- Joins the outlets of three synthesis columns into one line to waste. Three solenoid valves on top decide which column may drain.
- Datum: centre of the foot, x right, y to the rear.
- Cradle below: M3 threads at x ±21, y ±8.5.
- Valves: body 12.7 mm across, 7/16-32 thread, nose seating 6.35 mm deep in a 9.53 mm pocket. The nose has one opening in the middle and one 2.5 mm in front of it; a locating pin, 0.8 mm thick and 2.8 mm long, stands 3.05 mm behind the middle. A seal round both openings, 3 by 5.5 mm, stands 0.35 mm out of the nose.
- Tubes: 1.6 mm, in 1/4-28 flat-bottomed ports. The columns' tubes arrive from the front, the common one leaves to the right. Each nut pulls 350 N.
- The common passage should have no blind branches.
- Acetonitrile, THF, acid, iodine, pyridine, N-methylimidazole, acetic anhydride.
- 100 a year.

The common passage has to touch all three valve seats, yet stay drillable. It zigzags: 1 mm holes run down from the middle of each seat at 32° from vertical and meet between the valves.

The valve pockets set that angle. The drill enters through the pocket's mouth and clears the thread's core by 0.2 mm, so a flatter hole would cut the thread. At 25° the holes would meet 22 mm down in a block 23 mm high.

The valves stand at 14 mm pitch, 1.3 mm apart. The block is 56 by 24 by 23 mm. Each feed port in front leads to the seat's second opening, and the passage leaves at the right end, 14 mm below the top. Four 3.4 mm holes pass the screws to the cradle.

PCTFE stands the reagents and holds a 350 N nut. Only THF swells it a little, so each run should end with acetonitrile through all three columns, the left one last: that sweeps the whole passage. Milling and drilling from one solid piece leave no gasket to leak.

The model, in CadQuery:

```python
"""Outlet block. The origin is in the middle of its top face, 23 above the centre of the foot; z points up."""

import math
import cadquery as cq

VALVE_PITCH = 14
VALVE_BLOCK = (24, 23)
FEED_DEPTH = 11
END_DEPTH = 14
POCKET_DEPTH, SEAT_DEPTH, CHANNEL_TOP, CHANNEL_SLANT = 6.35, 6.7, 7, 32  # the common channel zigzags from seat to seat, 20 microlitres a station
END_PASSAGE = VALVE_PITCH - (END_DEPTH - CHANNEL_TOP) * math.tan(math.radians(CHANNEL_SLANT))
UNF, VALVE_THREAD = 6.35, 11.11  # 1/4-28 UNF, 7/16-32 UN
CORE = {UNF: 5.45, VALVE_THREAD: 10.3}
CLEARANCE = {3: 3.4}
PORT_DEPTH = 6
PORT_THREAD = 4.5
BORE = 1.2
FINE_BORE = 1
LINE_WAY = 0.8


def port(body, plane, points, depth, bore=BORE):
    """Standard flat-bottomed 1/4-28 UNF tube ports, with a passage to that depth. In PCTFE the thread bears 1000 N; a nut done up by finger gives 350."""
    return (
        body.copyWorkplane(plane)
        .pushPoints(points).hole(bore, depth)
        .pushPoints(points).hole(CORE[UNF], PORT_DEPTH)
        .pushPoints(points).hole(UNF, PORT_THREAD)
    )


def block_length(valves):
    return (valves + 1) * VALVE_PITCH


def valve_stations(valves):
    return [(k - (valves - 1) / 2) * VALVE_PITCH for k in range(valves)]


def block_holes(valves):
    return [(VALVE_PITCH * (k - valves / 2), y) for k in range(0, valves + 1, min(valves, 6)) for y in (-8.5, 8.5)]


def channel_legs(valves):
    """Station, way and length of each slanting hole. They are drilled through the valve pockets, and meet between them or at the end port's passage."""
    slant, xs = math.radians(CHANNEL_SLANT), valve_stations(valves)
    legs = []
    for x in xs:
        if x != xs[0]:
            legs.append((x, -1, VALVE_PITCH / 2 / math.sin(slant) + 0.4))
        if x != xs[-1]:
            legs.append((x, 1, VALVE_PITCH / 2 / math.sin(slant) + 0.4))
        else:
            legs.append((x, 1, (END_DEPTH - CHANNEL_TOP) / math.cos(slant) + 0.4))
    return legs


def valve_blank(valves):
    (width, height), half = VALVE_BLOCK, block_length(valves) / 2
    xs = valve_stations(valves)
    pockets = [(x, 0) for x in xs]
    body = (
        cq.Workplane("XY")
        .rect(2 * half, width).extrude(-height)
        # pocket of a 7/16-32 UN manifold valve
        .pushPoints(pockets).hole(9.525, POCKET_DEPTH)
        .pushPoints(pockets).hole(CORE[VALVE_THREAD], 5)
        .pushPoints(pockets).hole(VALVE_THREAD, 3.6)
        .pushPoints([(x, -2.5) for x in xs]).hole(BORE, FEED_DEPTH + 0.8)
        .pushPoints(block_holes(valves)).hole(CLEARANCE[3], height)
    )
    body = (
        body.copyWorkplane(cq.Workplane("XY", origin=(0, 0, -POCKET_DEPTH)))
        .pushPoints([(x, -1.25) for x in xs])
        .slot2D(5.7, 3.2, 90).cutBlind(POCKET_DEPTH - SEAT_DEPTH)  # slot for the valve's seal
        .pushPoints([(x, 3.05) for x in xs]).hole(1, 3.3)  # locating pin
    )
    front = cq.Workplane("XZ", origin=(0, -width / 2, -FEED_DEPTH))
    body = port(body, front, [(x, 0) for x in xs], width / 2 - 2.5, FINE_BORE)
    right = cq.Workplane("YZ", origin=(half, 0, -END_DEPTH))
    return port(body, right, [(0, 0)], END_PASSAGE, LINE_WAY)


valves = 3

part = valve_blank(valves)
for x, way, length in channel_legs(valves):
    drill = (
        cq.Workplane("XZ")
        .polyline([(0, 1), (FINE_BORE / 2, 1), (FINE_BORE / 2, -length), (0, -length - 0.3 * FINE_BORE)])
        .close()
        .revolve(360, (0, 0, 0), (0, 1, 0))
        .rotate((0, 0, 0), (0, 1, 0), -way * CHANNEL_SLANT)
        .translate((x, 0, -CHANNEL_TOP))
    )
    part = part.cut(drill)

result = part
```
